Pulled by a coil or pushed by a finger, this plunger moves a 2 mm thick steel lever in a transfer switch. Its front end at rest is the datum: a button's tubular stem, 5.5 to 7.3 mm in diameter, pushes there; the lever's slot takes a 3 mm pin at 5.25 mm; and the fixed core's face lies at 35.5 mm, for a stroke of 4.5. Within the stem's width the lever reaches up to 5 mm ahead of the pin and, when swung, 5.4 behind it. Guides of 10.2 mm bore begin at 16.5 mm. A return spring, 4 mm outside, must seat at 23 mm. The magnetic pull runs from 24 to 150 N, and the yearly need is 20,000.

Bright bar of 10 mm already fits the 10.2 mm guides, so the outside needs no machining. Free-cutting steel keeps the rest quick: both ends are turned, the fork is sawn and the pin's hole is drilled in a jig. Zinc plating finishes it.

The core's face less the stroke gives the length: 35.5 − 4.5 = 31 mm. A slot 2.5 mm wide takes the lever with 0.25 on each side. It is 12.5 deep, 7.25 past the pin, so the swung lever keeps 1.8 mm from its floor. As the pin sits 5.25 mm back, the lever stays at least 0.25 behind the front end there, and the button's stem meets only the plunger. The two prongs are 3.75 mm thick at the middle and hold a 3 mm spring pin.

At the rear, a pocket 4.5 mm wide and 8 deep brings the spring's seat to 23 mm and guides the coils.

CAD program (CadQuery, mm):

```python
"""Small plunger."""

import cadquery as cq

SELECTOR_PIVOT = (-78, 22)
SMALL_CORE = -50
SMALL_NOSE = -85.5
SMALL_D = 10
STROKE = 4.5
FORK_Y = SELECTOR_PIVOT[0] - STROKE / 2
FORK_PIN = 3
SMALL_FORK = (2.5, 12.5)
SMALL_POCKET = 4.5
SMALL_PLUNGER_POCKET = 8

SMALL_PLUNGER = SMALL_CORE - STROKE - SMALL_NOSE

wide, deep = SMALL_FORK

fork = cq.Workplane("XY").box(wide, 2 * SMALL_D, deep, centered=(True, True, False))
pin = (
    cq.Workplane("YZ")
    .center(0, FORK_Y - SMALL_NOSE)
    .circle(FORK_PIN / 2)
    .extrude(SMALL_D, both=True)
)

result = (
    cq.Workplane("XY")
    .circle(SMALL_D / 2)
    .extrude(SMALL_PLUNGER)
    .faces("<Z or >Z")
    .edges()
    .chamfer(0.3)
    .faces(">Z")
    .workplane(origin=(0, 0, SMALL_PLUNGER))
    .hole(SMALL_POCKET, SMALL_PLUNGER_POCKET)
    .cut(fork)
    .cut(pin)
)
```
